The housing joins spindle, motor, encoder and air cylinder into a carriage that two leaf flexures guide, 2 mm up and 4 mm down. Datum, mm: spindle axis and encoder seat; h up; x toward the flexures' fixed ends; angles from x, anticlockwise from below.

- Bearing cartridge: 90 mm flange at h 62, 76.18 mm pilot, four M3 at radius 42, first at 133°.
- Encoder, below h 0: 76.16 mm pilot, 90.4 mm flange; clamp screws M2.5 at radius 47.65, 60/180/300°.
- Motor can, 87 mm across, h 10.5 to 39.5: enters from the side.
- Leaves at h 52 and −50, clamped over x 48 to 60: M3 at x 54, y 0/±16; 3 mm dowels y ±26.
- Cylinder at x 73.5: 14.3 mm body, shoulder at h 9, 8 mm nose; 34 N.
- Stop pin, 5 mm, x 97, h 11 to 19, between jaws that reach in to x 92. Crate: 20 N x 15 = 300 N.
- 60 a year; cleanroom.

The leaves are clamped 102 mm apart in height, and the encoder hangs below the motor, beside the lower one. So the housing is a short box round the motor, with a back wall that runs down behind the encoder to the lower leaf. Beside the encoder that wall is 12 mm thick, the leaf's clamped width.

From solid, this would take 152 x 97 x 112 mm, or 4.5 kg. At 60 a year it is sand cast in A356, milled and chromated. One 76.2 mm bore takes the pilots of both cartridge and encoder, and is cut in a single set-up so that they line up.

Each side has a window about 92 mm wide and 47 mm high, through which the 87 mm motor can goes in.

An arm on the back wall holds the cylinder. Beyond x 85 it is milled down to a finger 6 mm thick, which fits between the stop jaws. A crate shock puts 300 N on the pin, 12 mm from the finger's root: 300 x 12 / (27 x 6²/6) = 22 MPa.

The model, in CadQuery:

```python
"""Spindle housing. The origin is the brief's datum, but Z runs down: z = -h."""

from math import cos, radians, sin, tan
import cadquery as cq

UP = -1
DOWN = 1


def polar(r, angle):
    return (r * cos(radians(angle)), r * sin(radians(angle)))


def circle_of(r, count, start):
    return [polar(r, start + 360 * k / count) for k in range(count)]


PITCH = {2.5: 0.45, 3: 0.5, 4: 0.7, 5: 0.8, 6: 1}
DRAFT = 1
CAST_FILLET = 3
CAST_STOCK = 3
LEAN = tan(radians(DRAFT))
DOWEL_GRIP = 0.02
LOBE_ANGLE = 133
HOUSING_TOP = -62
WINDOW_TOP = -53.3
WINDOW_BOTTOM = -6.5
HOUSING_FRONT = -50
FRONT_WALL = -44.5
BACK_WALL = 47
HOUSING_BACK = 60
HOUSING_HALF = 46
NOSE_LOW = -36.5
NOSE_HIGH = 13.5
SEAT_PLATE_R = 47.4
WINDOW_R = 7
HOUSING_STOCK = 2
NEAR_SHOULDER = [(-35, NOSE_LOW - 0.3, 3), (-23, 0.5 - HOUSING_HALF, 15)]
FAR_SHOULDER = [(-22, HOUSING_HALF - 0.5, 10), (-32, 36)]
SEAT_SHOULDER = (-36, 31)
RIDGE_D = 10
RIDGE_AT = (44, -57.5)
RIDGE_FROM = -21
RIDGE_TO = 12
NOSE_PAD = [(-32.7, -39, 3.3), (NOSE_HIGH - 0.7, -39, 0.5), (NOSE_HIGH - 0.7, -32.2, 0.5), (-32.7, -32.2, 3.3)]
NOSE_PAD_HIGH = 0.3
CAN_ROOM_D = 88.5
CAN_ROOM = (-38, -8)
CLEAT_THREAD = 7.5
PILOT_D = 76.2  # servo pilot of a size 35 encoder
FLANGE_SCREWS = circle_of(42, 4, LOBE_ANGLE)
ENCODER_FLANGE_D = 90.4
CLEAT_FLAT = 2.35
CLEAT_R = ENCODER_FLANGE_D / 2 + CLEAT_FLAT + 0.1
CLEAT_ANGLES = (180, 300, 60)
UPPER_FLEXURE = -52
LOWER_FLEXURE = 50
CLAMP_WIDE = 12
BAR_THREAD = 8
MOVING_SCREWS = [(HOUSING_BACK - CLAMP_WIDE / 2, y) for y in (-16, 0, 16)]
MOVING_DOWELS = [(HOUSING_BACK - CLAMP_WIDE / 2, y) for y in (-26, 26)]
LEAF_DOWEL_D = 3
LEAF_DOWEL_DEEP = 7  # its hole
CYLINDER_X = 73.5
CYLINDER_SEAT = -9
LIFT_ARM_TOP = -26
LIFT_ARM_END = -3
LIFT_ARM_TIP = 85
LIFT_ARM_HALF = 14
FINGER_TIP = 102
FINGER_Z = -15
FINGER_HALF = 3  # half its thickness
CYLINDER_POCKET_D = 14.5
CYLINDER_NOSE_HOLE = 8.2
NUT_LAND = 63.5
FLEXURE_STEP = HOUSING_BACK - CLAMP_WIDE - 0.5
STOP_PIN_HOLE = 4.98
STOP_X = 97


def outline(points):
    """A sketch through corners (u, v) or (u, v, radius)."""
    corners = [p[:2] for p in points]
    sketch = cq.Sketch().polygon([*corners, corners[0]])
    for p in points:
        if len(p) > 2:
            corner = cq.selectors.NearestToPointSelector((p[0], p[1], 0))
            sketch = sketch.vertices(corner).fillet(p[2]).reset()
    return sketch


def rectangle(u0, u1, v0, v1, r):
    return [(u0, v0, r), (u1, v0, r), (u1, v1, r), (u0, v1, r)]


def prism(points, z0, z1):
    """Extrudes an outline along Z."""
    return cq.Workplane("XY", origin=(0, 0, z0)).placeSketch(outline(points)).extrude(z1 - z0)


def drafted(workplane, points, length, draft):
    """A prism on a rounded rectangle, narrowing toward its end."""
    inset = length * tan(radians(draft))
    mid_u = sum(p[0] for p in points) / 4
    mid_v = sum(p[1] for p in points) / 4
    end = [
        (u + (inset if u < mid_u else -inset), v + (inset if v < mid_v else -inset), r - inset)
        for u, v, r in points
    ]
    return workplane.placeSketch(
        outline(points), outline(end).moved(cq.Location((0, 0, length)))
    ).loft(ruled=True)


def disc(d, z0, z1, at=(0, 0)):
    return cq.Workplane("XY", origin=(*at, z0)).circle(d / 2).extrude(z1 - z0)


def slab(x0, x1, z0, z1):
    """A milling cut across the whole width."""
    return (
        cq.Workplane("XY")
        .box(x1 - x0, 120, z1 - z0, centered=(False, True, False))
        .translate((x0, 0, z0))
    )


def drill(at, way, d, depth):
    return (
        cq.Workplane(cq.Plane(origin=at, xDir=(1, 0, 0), normal=(0, -way, 0)))
        .polyline([(0, 0), (d / 2, 0), (d / 2, depth), (0, depth + 0.3 * d)])
        .close()
        .revolve(360, (0, 0, 0), (0, 1, 0))
    )


def tap(at, way, d, depth):
    """A blind thread, with the tap drill's hole three pitches deeper."""
    thread = cq.Workplane("XY", origin=at).circle(d / 2).extrude(way * depth)
    return drill(at, way, d - PITCH[d], depth + 3 * PITCH[d]).union(thread)


def housing_casting():
    """As cast: parted along the spindle's axis and drawn along X, with stock on both ends, the bores and the lift's lands."""
    top, seat, tail, far = HOUSING_TOP - HOUSING_STOCK, HOUSING_STOCK, LOWER_FLEXURE + HOUSING_STOCK, HOUSING_BACK * LEAN
    nose = [(HOUSING_FRONT, NOSE_HIGH, 1), (HOUSING_FRONT, NOSE_LOW, 1)]
    back = [(0, -HOUSING_HALF), (HOUSING_BACK, far - HOUSING_HALF, 1), (HOUSING_BACK, HOUSING_HALF - far, 1), (0, HOUSING_HALF)]
    shoulder_z = WINDOW_TOP + 2 * WINDOW_R
    body = prism([*nose, *NEAR_SHOULDER, *back, *FAR_SHOULDER], top - far, shoulder_z)
    body = body.union(prism([*nose, (0, NOSE_LOW - 1), *back, SEAT_SHOULDER], shoulder_z, tail + far))
    body = body.union(disc(2 * SEAT_PLATE_R, WINDOW_BOTTOM - WINDOW_R, seat + far))
    ridge = (
        cq.Workplane("XY", origin=(0, *RIDGE_AT))
        .placeSketch(outline([
            (RIDGE_FROM, 0),
            (RIDGE_FROM, RIDGE_D / 2 - 0.5, 1),
            (0, RIDGE_D / 2),
            (RIDGE_TO, RIDGE_D / 2 - 0.3, 1),
            (RIDGE_TO, 0),
        ]))
        .revolve(360, (0, 0, 0), (1, 0, 0))
    )
    body = body.union(ridge)
    ends = (
        cq.Workplane("XZ")
        .placeSketch(outline([
            (-HOUSING_BACK, top),
            (0, top - far),
            (HOUSING_BACK, top),
            (HOUSING_BACK, tail),
            (BACK_WALL + 1, tail + 0.3),
            (BACK_WALL + 1, seat, 1),
            (0, seat + far),
            (-HOUSING_BACK, seat),
        ]))
        .extrude(60, both=True)
    )
    body = body.intersect(ends)
    window = drafted(
        cq.Workplane("XZ", origin=(0, 50, 0)),
        rectangle(FRONT_WALL - 0.8, BACK_WALL + 0.3, WINDOW_TOP - 0.4, WINDOW_BOTTOM + 0.4, WINDOW_R),
        50,
        DRAFT,
    )
    body = body.cut(window).cut(window.mirror("XZ"))
    body = body.cut(disc(PILOT_D - 2 * CAST_STOCK, top - far, seat + far))
    pad = drafted(
        cq.Workplane("ZY", origin=(HOUSING_FRONT, 0, 0)),
        [(z, y, r) for y, z, r in NOSE_PAD],
        NOSE_PAD_HIGH,
        45,
    )
    body = body.union(pad)
    # Arm for the cylinder; the stop finger is milled from its end
    arm = drafted(
        cq.Workplane("YZ", origin=(HOUSING_BACK, 0, 0)),
        rectangle(-LIFT_ARM_HALF, LIFT_ARM_HALF, LIFT_ARM_TOP, LIFT_ARM_END + CAST_STOCK, 3),
        FINGER_TIP + HOUSING_STOCK - HOUSING_BACK,
        DRAFT,
    )
    arm_root = cq.selectors.BoxSelector(
        (HOUSING_BACK - 1, -LIFT_ARM_HALF - 1, LIFT_ARM_TOP - 1),
        (HOUSING_BACK + 1, LIFT_ARM_HALF + 1, LIFT_ARM_END + CAST_STOCK + 1),
        boundingbox=True,
    )
    return body.union(arm).edges(arm_root).fillet(CAST_FILLET)


def flexure_holes(body, screws, dowels):
    """Threads and dowel holes in the lands of both flexures."""
    for z, way in ((UPPER_FLEXURE, DOWN), (LOWER_FLEXURE, UP)):
        for p in screws:
            body = body.cut(tap((*p, z), way, 3, BAR_THREAD))
        for p in dowels:
            body = body.cut(drill((*p, z), way, LEAF_DOWEL_D - DOWEL_GRIP, LEAF_DOWEL_DEEP))
    return body


part = housing_casting()
# The flange's seat and the upper flexure's land; the encoder's seat; the lower land; the nut's land; the finger
upper_land = (
    cq.Workplane("XZ")
    .polyline([(-60, HOUSING_TOP), (FLEXURE_STEP, HOUSING_TOP), (FLEXURE_STEP, UPPER_FLEXURE), (70, UPPER_FLEXURE), (70, -70), (-60, -70)])
    .close()
    .extrude(60, both=True)
)
part = part.cut(upper_land)
part = part.cut(slab(-60, BACK_WALL, 0, 5))
part = part.cut(slab(BACK_WALL, HOUSING_BACK, LOWER_FLEXURE, LOWER_FLEXURE + 5))
part = part.cut(slab(NUT_LAND, FINGER_TIP, LIFT_ARM_END, 5))
part = part.cut(slab(FINGER_TIP, FINGER_TIP + 5, LIFT_ARM_TOP, 0))
for span in ((LIFT_ARM_TOP, FINGER_Z - FINGER_HALF), (FINGER_Z + FINGER_HALF, 0)):
    part = part.cut(slab(LIFT_ARM_TIP, FINGER_TIP, *span))
part = part.cut(disc(PILOT_D, HOUSING_TOP, 0))
part = part.cut(disc(CAN_ROOM_D, *CAN_ROOM))
part = part.cut(disc(CYLINDER_POCKET_D, LIFT_ARM_TOP, CYLINDER_SEAT, at=(CYLINDER_X, 0)))
part = part.cut(disc(CYLINDER_NOSE_HOLE, CYLINDER_SEAT, LIFT_ARM_END, at=(CYLINDER_X, 0)))
part = part.cut(disc(STOP_PIN_HOLE, LIFT_ARM_TOP, 0, at=(STOP_X, 0)))
for p in FLANGE_SCREWS:
    part = part.cut(disc(3, HOUSING_TOP, WINDOW_TOP + 1, at=p))
for angle in CLEAT_ANGLES:
    part = part.cut(tap((*polar(CLEAT_R, angle), 0), UP, 2.5, CLEAT_THREAD))
part = flexure_holes(part, MOVING_SCREWS, MOVING_DOWELS)

result = part
```
